Takes up the length left over in a knob's stack, between a ring of magnets and a ball bearing.

- Zero: end face of the magnet ring, Ø24.46 outside. The ends of six magnets of alternating polarity lie in that face.
- Bearing: its outer ring, 24 outside and 21.3 inside, faces the part at a nominal 1.0. The real gap differs from unit to unit.
- The bearing's inner ring does not turn with the knob and must not be touched.
- Thin tube through the middle: Ø14.04, ending at 0.6; this part supports its end.
- Knob bore: 24.5.
- It must hold the outer ring on its shoulder when a 250 °C bake loosens the press fit.
- Volume: 300 a year.

The gap varies, so the thickness has to be easy to adjust. A flat turned ring, parted off thick and ground to suit each stack, does this without shims; 1.0 is the nominal size.

The material is 303. A magnetic steel lying across the magnets' ends would lead flux from pole to pole and cost torque.

The outside is 24.46, a sliding fit in the knob. The 14.10 bore holds the tube's end with 0.03 a side. On the bearing side a relief of Ø21.5, 0.4 deep, clears the inner ring, so only the outer rim presses on the outer ring. That leaves a 0.6 web over the magnets, as long as the tube's engagement.

CAD program (CadQuery, mm):

```python
"""Spacer."""

import cadquery as cq

LEAD = 0.2
SLIP = 0.02  # sliding fits
THIMBLE_BEARING_Z = 31
MAGNET_L = 21
MAGNET_Z = 9
OUTER_R = 7.05
THIMBLE_BORE = 24.5
YOKE_D = THIMBLE_BORE - 2 * SLIP  # this part and the magnet ring slide into the knob's bore
SPACER_Z, SPACER_RELIEF_D, RELIEF = MAGNET_Z + MAGNET_L, 21.5, 0.4
SPACER_H = THIMBLE_BEARING_Z - SPACER_Z
LINER_D = 2 * OUTER_R - 3 * SLIP
SPACER_BORE = LINER_D + 3 * SLIP

spacer = (
    cq.Workplane("XY")
    .circle(YOKE_D / 2)
    .extrude(SPACER_H)
    .faces(">Z")
    .edges()
    .chamfer(LEAD)
    .faces(">Z")
    .workplane()
    .cboreHole(SPACER_BORE, SPACER_RELIEF_D, RELIEF)
)

result = spacer
```
